Standing upright across a robot's deck, this part carries the control electronics, about half a kilogram. Datum is the robot's middle and the deck's top, as (x, height). Two 15 mm posts hold it with M4 screws at x = −97.5 and 142.5, heights 78 and 293; they end at 313. M3 screws hold the rest: a 100 × 130 mm board centred on (85, 188), holes 88 × 118 apart; a 100 mm square board on (−66, 183), turned clockwise by 42°, holes 88 × 88 apart; a radio at (11, 246) and (11, 296); a converter at (−42, 90) and (2, 90); a junction box at (56, 86) and (104, 86). A 7 mm push button sits at (112, 283). Power leads cross beneath, and a 14 mm cable loom passes the upper left corner, its middle at about (−134, 270). Bare wire ends may touch it. One a year.

Loose wire ends must not short on it, so the panel is plastic: 4 mm ABS, stiff enough for half a kilogram on four screws. It is flat and routed from sheet, with the small holes drilled; a laser would melt the edges of ABS and give off poisonous fumes.

The right edge and the top follow the posts, at x = 150 and 313 mm. The left edge is at x = −138, because the turned board's corner reaches −136.6. The bottom stops at 58 mm, which leaves a gap above the deck for the power leads. The upper left corner, where nothing is mounted, is cut off at a slant, which clears the loom by about 7 mm.

Four 4.5 mm holes meet the posts. Fourteen of 3.4 mm serve boards and units, and one of 7.2 mm the button. Their play takes up small errors between boards and panel.

The model, in CadQuery:

```python
"""Panel, seen from the side that carries the boards. x runs from the robot's middle, y up from the ground, which lies 222 mm below the deck's top."""

import math
import cadquery as cq

CLEAR = {2: 2.4, 3: 3.4, 4: 4.5, 5: 5.5, 6: 6.6, 8: 9, 10: 10.2}  # clearance holes


def polar(radius, degrees):
    return radius * math.cos(math.radians(degrees)), radius * math.sin(math.radians(degrees))


def ring_of(count, diameter, first=0):
    return [polar(diameter / 2, first + k * 360 / count) for k in range(count)]


def grid(x, y):
    return [(i * x / 2, j * y / 2) for j in (-1, 1) for i in (-1, 1)]


def place_at(x, y, degrees=0):
    return cq.Location((x, y, 0), (0, 0, 1), degrees)


def flat(place, x=0, y=0):
    """Where the point x, y of a place lies on the plate that carries it."""
    return (place * cq.Location((x, y, 0))).toTuple()[0][:2]


JUNCTION_SPAN = 48
POST, POST_TOP, PANEL_Y, PANEL_T = 15, 535, 360, 4
POSTS = [(-97.5, PANEL_Y + POST / 2), (142.5, PANEL_Y + POST / 2), (142.5, 432.5)]
POST_HOLES_Z = (300, 515)
PANEL_OUTLINE = [(-138, 280), (150, 280), (150, POST_TOP), (-105, POST_TOP), (-138, 430)]
CONTROLLER, CONTROLLER_SIZE = place_at(-66, 405, -42), (100, 100)
RELAY_BOARD, RELAY_BOARD_SIZE = place_at(85, 410), (100, 130)
CONTROLLER_HOLES, RELAY_BOARD_HOLES = (grid(w - 12, h - 12) for w, h in (CONTROLLER_SIZE, RELAY_BOARD_SIZE))
BOARD_HOLES = [flat(CONTROLLER, *p) for p in CONTROLLER_HOLES] + [flat(RELAY_BOARD, *p) for p in RELAY_BOARD_HOLES]
RADIO, RADIO_HOLES = place_at(11, 503), [(0, -35), (0, 15)]
CONVERTER, CONVERTER_HOLES = place_at(-20, 312), [(-22, 0), (22, 0)]
PANEL_JUNCTION, JUNCTION_HOLES = place_at(80, 308, 90), ring_of(2, JUNCTION_SPAN, 90)
RESET_BUTTON = (112, 505)
RESET_HOLE = 7.2

PANEL_SCREWS = [(x, z) for x, _ in POSTS[:2] for z in POST_HOLES_Z]
MODULE_HOLES = [flat(RADIO, *p) for p in RADIO_HOLES] + [flat(CONVERTER, *p) for p in CONVERTER_HOLES]


def make_panel():
    return (
        cq.Workplane("XY")
        .polyline(PANEL_OUTLINE)
        .close()
        .extrude(PANEL_T)
        .edges("|Z")
        .fillet(4)
        .faces(">Z")
        .workplane(origin=(0, 0, 0))
        .pushPoints(PANEL_SCREWS)
        .hole(CLEAR[4])
        .pushPoints([RESET_BUTTON])
        .hole(RESET_HOLE)
        .pushPoints(BOARD_HOLES + MODULE_HOLES + [flat(PANEL_JUNCTION, *p) for p in JUNCTION_HOLES])
        .hole(CLEAR[3])
    )


result = make_panel()
```
